We need a worm section for a walking toy. Two identical sections sit end to end on a 3 mm hexagon steel shaft, the second turned end for end, and their threads must run on as one.

Datum is the joint face, distances along the shaft. The sections drive straight-toothed PA6 wheels: module 1, 24 teeth, 20°, 3.5 mm wide, teeth 0.13 mm thinner than standard, axis 17.25 mm from the shaft. Wheel centres lie at 3.1 and 31.4 mm on one section and at 25.1 mm on the other. One shaft turn must advance a wheel one tooth, right-handed.

The next piece on the shaft starts at 44.3 mm. From 41.2 mm on, the worm runs in a trough only 7.2 mm wide; before that it dips into a slot 12.6 mm wide, whose upper edges lie 2.25 mm below the shaft's axis.

It turns at 1,425 rpm, greased, with 2.2 N of thrust and 6.7 N stalled. We need 120,000 a year, and the moulder has no unscrewing moulds.

One tooth per turn means a single start with a lead of 3.14 mm. The 17.25 mm axis distance less the wheel's 12 mm pitch radius gives a 10.5 mm pitch diameter, so the thread is 12.5 mm over its tip and 8 mm at its root. That leaves 0.44 mm to the slot's upper edges, where the thread comes nearest.

I mould it in acetal, which slides well and holds its size. The mould splits lengthwise and core pins form the hexagon bore, so nothing has to unscrew. A true helix would not leave it freely, though: close to the parting plane its flanks would be undercut by up to 0.08 mm. So I ease them by that much, and they run straight in the pull for 2.7 mm either side of that plane. The root is flattened there by 0.22 mm, which frees the feet of the flanks too. A wheel gains at most 0.16 mm of play, 0.08 mm at each flank, as the plane passes it, twice a turn. The bore is 3.15 mm across flats.

A hexagon alone allows six positions. A key 1.6 mm wide and 1.5 mm long, with a matching notch opposite, leaves only the one in which the threads meet. Having both on one face lets the same piece serve at either end.

The groove is 0.13 mm wider than standard, because the helix needs room between straight teeth. The thread stops at 40.9 mm, and a 6 mm neck runs on through the trough.

The part in CadQuery (millimetres):

```python
"""Worm. One section: single start, right hand, module 1. A groove lies on +x at the joint, z = 0, so a second section turned about x runs on from it."""

from math import cos, pi, radians, tan
import cadquery as cq

PLAY = 0.2  # endwise, between the key and the bottom of its notch
CLOSE_PLAY = 0.15  # of the key in its notch, and of the bore on the steel shaft
MODULE = 1
LEAD = pi * MODULE
WORM_PITCH_D = 10.5
WORM_SPAN = (-47.7, 53.2)  # over its two thrust washers
WORM_JOINT = -LEAD  # two like sections meet here; this and both spans are counted from the wheel centre 3.1 mm from the joint
THREAD_SPAN = (-44, 44 + 2 * WORM_JOINT)
WORM_NECK_D, WORM_KEY = 6, (1.6, 2.8, 1.5)  # width, reach and length of the key that lines up the two threads
WORM_THINNING = 0.13  # of thread and teeth; the helix takes 0.1 of the backlash from the straight teeth
SHAFT_FLATS = 3
WASHER = (2.2, 5, 0.3)  # ISO 7089 M2: bore, outside, thickness
SECTION_LENGTH = WORM_JOINT - WORM_SPAN[0] - WASHER[2]


def slab(a0, a1, b0, b1):
    return [(a0, b0), (a1, b0), (a1, b1), (a0, b1)]


def turned(profile):
    """A solid of revolution about z, from (radius, z) points."""
    return cq.Workplane("XZ").polyline(profile).close().revolve(360, (0, 0, 0), (0, 1, 0))


def shaft_bore(z0, z1):
    corners_d = (SHAFT_FLATS + CLOSE_PLAY) / cos(radians(30))
    return cq.Workplane("XY", origin=(0, 0, z0)).polygon(6, corners_d).extrude(z1 - z0)


def worm_notch():
    width, reach, length = WORM_KEY
    grow = CLOSE_PLAY / 2
    points = slab(-width / 2 - grow, width / 2 + grow, -reach - grow, grow)
    return cq.Workplane("XY").polyline(points).close().extrude(length + PLAY)


tip, root, pitch = WORM_PITCH_D / 2 + MODULE, WORM_PITCH_D / 2 - 1.25 * MODULE, WORM_PITCH_D / 2
half = lambda r: (LEAD / 2 + WORM_THINNING) / 2 + (r - pitch) * tan(radians(20))
path = cq.Workplane(obj=cq.Wire.makeHelix(LEAD, LEAD, pitch))
groove = (
    cq.Workplane("XZ")
    .polyline([(root, -half(root)), (tip + 0.2, -half(tip + 0.2)), (tip + 0.2, half(tip + 0.2)), (root, half(root))])
    .close()
    .sweep(path, isFrenet=True)
)
# The mould parts at x = 0 and pulls along x. There the groove runs straight, since the helix would undercut its flanks by up to 0.08 within 2.7 of
# that plane; it dips a little below the root, to free the feet of the flanks too
low, high = root - 0.22, tip + 0.2
easing = cq.Workplane("YZ", origin=(-3, 0, 0))
for side, z in ((1, LEAD / 4), (-1, 3 * LEAD / 4)):
    easing = easing.polyline([(side * r, z + up * half(r)) for r, up in ((low, -1), (high, -1), (high, 1), (low, 1))]).close()
easing = easing.extrude(6)

end, neck, (width, reach, length) = THREAD_SPAN[1] - WORM_JOINT, WORM_NECK_D / 2, WORM_KEY
part = turned(
    [(0, 0), (root - 0.2, 0), (tip, 1.2), (tip, end - 1.2), (root - 0.2, end), (neck, end), (neck, SECTION_LENGTH), (0, SECTION_LENGTH)]
).rotate((0, 0, 0), (0, 0, 1), 180)  # its seam lies clear of the parting plane and of the groove's joints
for turn in range(-2, int(end / LEAD) + 2):
    for cutter in (groove, easing):
        part = part.cut(cutter.translate((0, 0, turn * LEAD)), clean=False)
key = cq.Workplane("XY").polyline(slab(-width / 2, width / 2, 1, reach)).close().extrude(-length)
part = part.union(key, clean=False)
part = part.cut(shaft_bore(-length, SECTION_LENGTH), clean=False).cut(worm_notch(), clean=False)

result = part
```
